A wall clock has a "6" at the bottom and a "9" at the left, and each helps to tie an inner hoop to an outer one.

- The hoops are 6 mm mild steel rod, centrelines at radii of 260 and 327 mm from the clock's centre, front crowns level.
- Each numeral rests on both crowns and is joined from behind.
- Load: up to about 20 N each, a share of four times the clock's weight.
- Ends must stay between radii of 257 and 330 mm.
- Gold, at least 50 mm high for reading at 10 m.
- The 9 may lie on its side.
- 2,000 clocks a year, so 4,000 numerals in all.

A 6 turned half round is a 9, so one shape can do both jobs if it meets the rods equally well at either end. I make it 71 mm high, with its top and bottom each 35.5 mm from the middle. The crowns lie 33.5 mm from the middle, so both ends pass them by 2 mm. At the bottom the 6 stands upright; at the left the same piece lies on its side and reads as a 9 with its head outward.

It is laser cut from 2 mm mild steel, which welds to the rods. The eye is an ellipse of 14 × 31 mm, and leaves about 5 mm of metal below it, next to the weld. The sides of the bowl are about 15 mm wide, which gives the figure its weight at a distance.

After tumbling and welding it is powder coated with the frame, then painted gold.

CAD program (CadQuery, mm):

```python
"""Numeral six nine."""

import cadquery as cq

NUMERAL_T = 2
SIX = [
    [(5, 8), (17.5, 3), (23, -12), (17, -29.5), (1, -35.5), (-14, -29), (-23, -4), (-17, 23), (3, 35.5),
     (15, 32), (19, 22), (16, 16), (10, 14.5), (4.5, 19), (4.5, 24), (7, 28)],
    [(2, 29), (-4.5, 24), (-8, 14), (-7.5, 3)],
]
SIX_EYE_AT = (1.5, -15)
SIX_EYE_RADII = (7, 15.5)

result = (
    cq.Workplane("XY")
    .moveTo(*SIX[-1][-1])
    .spline(SIX[0], includeCurrent=True)
    .spline(SIX[1], includeCurrent=True)
    .close()
    .moveTo(*SIX_EYE_AT)
    .ellipse(*SIX_EYE_RADII)
    .extrude(NUMERAL_T)
)
```
